- Two of these side plates at each end of a seat bar form a carriage that is pushed along a rail by hand and clamped.
- Datum: the rail tube's axis, at the middle of the carriage.
- Rail: a 42.4 mm tube with a 30 x 60 mm bar welded under it.
- Plastic shoes, 160 mm long and 16 mm high, run above the tube (centre at +29.2 mm) and below the bar (centre at -90.2 mm). M6 bolts cross each shoe 55 mm before and behind the middle.
- The inner plate carries the seat bar's end on a 45 mm square spigot, welded on at the datum. The outer one takes a weld nut with an 11 mm spigot for a clamping knob that presses on the lower bar's side.
- Load: 1.1 kN down at each end, from two riders and their seats.
- Soil and rain; 160 a year.

Both plates are cut to one shape, though only the outer one uses the knob's hole: one part number is worth an idle hole. The plate is 160 mm long, like the shoes, and 139 mm high, so that it covers both shoes and leaves 10 mm from the bolts' centres to its upper and lower edges.

Four 6.6 mm holes take the shoe bolts. The 1.1 kN hangs on the upper two, which bear at 550 / (6 x 4) = 23 MPa in 4 mm mild steel even if one plate takes it all. The 11 mm hole centres the weld nut 55 mm below the datum, close to the middle of the lower bar's flat side, where the knob can grip. Laser cutting does the whole part, and the corners are rounded to 8 mm because hands work beside them.

The part in CadQuery (millimetres):

```python
"""Slide cheek."""

import cadquery as cq

TUBE = 42.4
CHORD = (30, 60)
CHORD_Z = -(TUBE + CHORD[1]) / 2
SLIDE_LENGTH, SLIDE_WALL, SHOE, SLIDE_PLAY, SLIDE_BOLTS = 160, 4, 16, 1, 110
SHOE_Z = (TUBE / 2 + SHOE / 2, CHORD_Z - CHORD[1] / 2 - SLIDE_PLAY - SHOE / 2)
SLIDE_KNOB = (-50, -55)
NUT_SPIGOT = (11, 2)

low, high = SHOE_Z[1] - 10, SHOE_Z[0] + 10
bolts = [(side * SLIDE_BOLTS / 2, z) for side in (1, -1) for z in SHOE_Z]

result = (
    cq.Workplane("XY")
    .box(SLIDE_LENGTH, high - low, SLIDE_WALL)
    .translate((0, (low + high) / 2, 0))
    .edges("|Z")
    .fillet(8)
    .faces(">Z")
    .workplane(origin=(0, 0, 0))
    .pushPoints(bolts)
    .hole(6.6)
    .pushPoints([SLIDE_KNOB])
    .hole(NUT_SPIGOT[0])
)
```
